Background: a UAV of 2.1 kg steers with a rudder behind each fin. This one belongs to the left fin.

- It turns ±25° on an upright 2 mm carbon rod, between a bearing's top face below and a lug above, 134 mm apart.
- The fin ends in a flat face 8.5 mm ahead of the hinge line and is 23 mm wide.
- A horn 2 mm thick is glued into the inboard (right-hand) side, 19.5 mm above the lower bearing's face. Its foot runs from 4 to 16 mm behind the hinge line and 2 mm past it in depth.
- The servo gives at most 0.20 N m, and 0.10 N m for long. Full throw is needed at 20 m/s.
- Area about 0.012 m².
- Rain, sun, 0 to 40 °C.
- 20 a year.

Height is fixed by the gap: 133 mm leaves 0.5 mm at each end. The area then asks for about 90 mm of depth: a nose of 7.5 mm radius and 83 mm behind the hinge. At 20 m/s (245 Pa) with a hinge moment coefficient of 0.3, that takes 245 × 0.012 × 0.09 × 0.3 = 0.08 N m, inside the servo's lasting 0.10.

The round nose keeps 1 mm to the fin at any angle. I sinter it from PA12 as a closed shell of 0.75 mm, which is stiff in twist though the horn drives it near its foot. One rib at mid-height and flanks bowed out by about 1.7 mm keep the large sides from flapping.

It stands with the hinge line upright in the powder. The powder leaves through a 4.5 mm hole in the rib and one in the lower end. In the top end that hole would let rain in: it would lie 19 to 23 mm behind the hinge line, where the lug, which ends at 7.5 mm, doesn't cover it, and a closed lower end would keep the water. Below, rain can't fall in, and what seeps in along the rod drains or dries out. Both holes are centred 21 mm behind the hinge line, so that a straight wire or air nozzle passes behind the horn's seat into the upper half. Bosses at both ends are drilled for the rod, and the bore between them is wider. The upper rear corner has a radius of 18 mm.

The part in build123d (millimetres):

```python
"""Rudder left. Its origin is on the hinge line at mid-height; +x is down, +y forward and +z inboard."""

import math
from functools import cache
from build123d import *

SKIN = 0.7
END_RIB = 0.8
GAP, PLAY, BOND = 0.5, 0.3, 0.15  # round control surfaces; on the size of a sliding fit; a glue line
POWDER_HOLE = 4.5
HINGE_D = 2
HINGE_BORE = 2.05
HINGE_BOSS = 6
TAIL_W = 23
STAB_T = 16
FIN_TOP = 146
RUDDER_R = 7.5
RUDDER_CHORD = 83
RUDDER_CORNER = 18
RUDDER_VENT_BACK = 13.5  # from the nose radius to the powder holes, which lie in one line behind the horn's seat
COLLAR_TOP = 12
RUDDER_SPAN = FIN_TOP - COLLAR_TOP - 2 * GAP
SERVO_TOP = 8
ARM_T = 2
ARM_RISE = 2.5
HORN_FOOT = (-16, -4)
HORN_DEPTH = 2
ELEVATOR_BAY = dict(u=19, v=17.5, ear=2, screws=46, turn=0, skin=STAB_T / 2, face=7.2, point=0)
FIN_BAY = {**ELEVATOR_BAY, "skin": TAIL_W / 2, "face": TAIL_W / 2 - 0.8}
FIN_BAY_AT = (0, -53.5, 44)
X = Vector(1, 0, 0)
Y = Vector(0, 1, 0)
ADD, CUT, KEEP = Mode.ADD, Mode.SUBTRACT, Mode.INTERSECT
ON_BASE = (Align.CENTER, Align.CENTER, Align.MIN)
FAR = 400
ALL = (-FAR, FAR)


def about(middle, size):
    return middle - size / 2, middle + size / 2


def block(x, y, z, mode=ADD, at=Plane.XY):
    """A box between the given faces."""
    with Locations(at * Pos(sum(x) / 2, sum(y) / 2, sum(z) / 2)):
        Box(abs(x[1] - x[0]), abs(y[1] - y[0]), abs(z[1] - z[0]), mode=mode)


def bosses(spots, along, d, length, mode=ADD):
    """Cylinders that start at the spots."""
    with Locations(*(Plane(spot, z_dir=along) for spot in spots)):
        Cylinder(d / 2, length, align=ON_BASE, mode=mode)


def holes(spots, along, d, depth):
    bosses(spots, along, d, depth, CUT)


def prism(sketch, plane, span, mode=ADD):
    """The sketch, drawn on the plane and extruded between two distances from it."""
    extrude(plane.offset(span[0]) * sketch, span[1] - span[0], dir=plane.z_dir, mode=mode)


def surface_section(r, chord, droop, bulge, inset=0.0):
    """A round nose and two flanks; droop lays the underside flat, bulge fills the flanks out."""
    tail = 0.3 if inset else 0.6
    end = chord - (inset + tail - 0.6) / ((r - 0.6) * (1 + 4 * bulge) / chord)
    middle = -droop * end / chord
    r -= inset
    with BuildSketch() as sketch:
        with BuildLine():
            ThreePointArc((0, -r), (r, 0), (0, r))
            Line((-end, middle + tail), (-end, middle - tail))
            for side in (-1, 1):
                a, b = Vector(0, side * r), Vector(-end, middle + side * tail)
                if bulge:
                    ThreePointArc(a, (a + b) / 2 + Y * side * bulge * (r - tail), b)
                else:
                    Line(a, b)
        make_face()
    return sketch.sketch


def surface_plan(span, chord, corner, ends, inset=0.0):
    with BuildSketch() as sketch:
        with Locations((0, (20 - chord - 0.5 + inset) / 2)):
            Rectangle(span - 2 * inset, 20 + chord + 0.5 - inset)
        if corner:
            fillet([v for v in sketch.vertices().group_by(Axis.Y)[0] if math.copysign(1, v.X) in ends], corner - inset)
    return sketch.sketch


def control_surface(span, r, chord, horn_x, droop=0.0, bulge=0.0, corner=0, ends=(), open_ends=(-1, 1), vent_back=3):
    """A hollow flap: ribs that carry it on the hinge rod, and a slot for its horn."""
    vent = (-r - vent_back, -droop * (r + vent_back) / chord)
    count = round(span / 60)
    with BuildPart(mode=Mode.PRIVATE) as room:
        prism(surface_section(r, chord, droop, bulge, SKIN + 0.05), Plane.YZ, about(0, span))
        prism(surface_plan(span, chord, corner, ends, END_RIB), Plane.XY, about(0, 4 * r), KEEP)
        for k in range(1, count):
            block(about(span * (k / count - 0.5), 1), ALL, ALL, CUT)
        for side in (-1, 1):
            holes([(side * span / 2, 0, 0)], X * -side, HINGE_D + 3, HINGE_BOSS)
        block(about(horn_x, ARM_T + 2.2), (HORN_FOOT[0] - 1.2, HORN_FOOT[1] + 1.2), ALL, CUT)
    with BuildPart() as surface:
        prism(surface_section(r, chord, droop, bulge), Plane.YZ, about(0, span))
        if corner:
            prism(surface_plan(span + 0.02, chord, corner, ends), Plane.XY, about(0, 4 * r), KEEP)
        add(room.part, mode=CUT)
        holes([(-span / 2 - 1, 0, 0)], X, HINGE_BORE, span + 2)
        holes([(HINGE_BOSS + 1 - span / 2, 0, 0)], X, HINGE_BORE + PLAY, span - 2 * HINGE_BOSS - 2)
        for k in range(1, count):  # ways for the powder
            holes([(span * (k / count - 0.5) - 0.6, *vent)], X, POWDER_HOLE, 1.2)
        holes([(side * span / 2 - END_RIB - 0.1, *vent) for side in open_ends], X, POWDER_HOLE, 2 * END_RIB + 0.2)
        block(about(horn_x, ARM_T + PLAY), (HORN_FOOT[0] - BOND, HORN_FOOT[1] + BOND), (-HORN_DEPTH, 2 * r), CUT)
    return surface.part


def arm_plane(bay):
    """How far along the servo's axis its arm lies from the middle of the bay."""
    return bay["ear"] + SERVO_TOP + ARM_RISE


RUDDER_Z = (COLLAR_TOP + FIN_TOP) / 2


@cache
def make_rudder_right():
    """The right fin's rudder, which the left one mirrors; its +x is up."""
    return control_surface(RUDDER_SPAN, RUDDER_R, RUDDER_CHORD, FIN_BAY_AT[2] - arm_plane(FIN_BAY) - RUDDER_Z, bulge=0.24, corner=RUDDER_CORNER, ends=(1,), open_ends=(-1,), vent_back=RUDDER_VENT_BACK)  # open only below, where rain can't fall in


right = make_rudder_right()

with BuildPart() as left:
    add(right)
    mirror(about=Plane.YZ, mode=Mode.REPLACE)

result = left.part
```
